Two aluminium tubes telescope in the back frame of a wearable support, and something must keep the inner one from turning or dropping out. That is your part.

From the tubes' common axis: the outer tube is 25 mm outside with a 1.2 mm wall, the inner one 21 mm outside with a 1.2 mm wall. The outer has one slot, 4.86 wide and 10.06 high; the inner has a long slot, 4.96 wide, that slides past. Round the outer tube sits a plastic core with a window 8.5 wide and 14.5 high, centred on the slot. A sleeve slides fore and aft past that window, 15.75 mm from the axis.

Twist reaches 5 N m. The part must go in from outside by hand and stay in without tools. It meets sweat and rubs on aluminium. 100 a year.

The twist sets the material. At the inner wall, 5 N m becomes 5 / 0.0099 = 505 N on a flank that is straight for 5.2 mm and bears 1.1 mm deep, about 88 MPa. If the key slides out to the sleeve, 0.35 mm, it bears only 0.75 mm deep, and that becomes 505 / (5.2 × 0.75), about 130 MPa. Steel takes either, with a yield point above 200 MPa. A printed key would crush, so it is stainless steel 303, which also stands sweat and mills easily.

The tongue is 4.8 × 10 mm with round ends, as an end mill leaves the slots. It reaches to 9.1 mm from the axis, 0.2 mm past the inner face of the inner tube, so nearly the whole thickness of its wall bears on it while the head lies against the outer tube.

A head of 8 × 14 × 2.9 mm stops it from falling inward. Its outer face is 15.4 mm from the axis, so the sleeve passes with 0.35 mm to spare and shuts the key in without a screw. Tongue and head are milled from one side, and the back is faced.

The model, in CadQuery:

```python
"""Spine key. The z axis is the tubes' common axis; the middle of the outer tube's slot lies at z = -372.5, on the -x side."""

import cadquery as cq

SPINE_D = 25
KEY_Z, KEY_W, KEY_L, KEY_TIP, KEY_HEAD = -372.5, 4.8, 10, 9.1, (8, 14, 2.9)  # a steel key through both tubes' walls stops the lower one turning and leaving

plane = cq.Workplane("YZ", origin=(-SPINE_D / 2, 0, KEY_Z))

key_head = plane.rect(KEY_HEAD[0], KEY_HEAD[1]).extrude(-KEY_HEAD[2]).edges("|X").fillet(1)
keyway = plane.slot2D(KEY_L, KEY_W, 90).extrude(SPINE_D / 2 - KEY_TIP)
key = key_head.union(keyway)

result = key
```
